- Closes the lower end of a frame upright and connects it to a levelling foot. Eight carry the machine.
- The upright is a hollow section, 60 x 30 mm. It has two M8 threads, 16.5 mm deep, 15 mm each side of its middle on the long axis. Between them is a cavity, 18 mm wide at the middle, into which a stud can rise.
- The levelling foot has an M10 stud on the upright's axis. A lock nut, 16 mm across flats, tightens against the plate from below.
- The upright ends 50 mm above the floor.
- Load: the machine weighs up to 110 kg. On an uneven floor two feet may carry it all, 540 N each.
- Factory floor, 10 to 40 °C.
- 480 a year.

Two feet may have to carry the whole machine, so the M10 thread needs length. The plate is 12 mm thick and tapped right through: 540 N / (π x 10 x 12 / 2) = 3 MPa in the thread. The stud can rise past it into the upright's cavity, which gives room for levelling.

The outline is 60 x 30 mm, flush with the upright, with 2 mm corner radii.

Both M8 screws are countersunk from below. Their heads are 18 mm across and start 6 mm from the middle, while the lock nut reaches at least 8 mm. A raised head would stop the nut from seating. An M8 x 25 screw leaves 13 mm in the upright's thread.

I mill it from 6061-T6 flat bar and anodise it. Its holes need only drilling, countersinking and tapping, and at 480 a year the part needs no tooling of its own.

CAD program (OpenSCAD, mm):

```openscad
// Foot plate.

$fn = 96;

CELL = 30;
CORES = [-CELL / 2, CELL / 2];
FOOT_PLATE_T = 12;
BOLT = 8;
CLEAR = 9;
eps = 0.01;

module oblong(size, radius) {
    offset(r = radius)
        square([size[0] - 2 * radius, size[1] - 2 * radius], center = true);
}

module hole(d, depth) {
    translate([0, 0, -eps])
        cylinder(d = d, h = depth + 2 * eps);
}

// A clearance hole with a 90 degree countersink that opens at z = 0.
module countersunk(d, clear, depth) {
    hole(clear, depth);
    translate([0, 0, -eps])
        cylinder(r1 = 1.12 * d + eps, r2 = d / 2, h = 0.62 * d + eps);
}

difference() {
    linear_extrude(FOOT_PLATE_T)
        oblong([2 * CELL, CELL], 2);
    for (x = CORES)
        translate([x, 0, 0])
            countersunk(BOLT, CLEAR, FOOT_PLATE_T);
    hole(10, FOOT_PLATE_T);
}
```
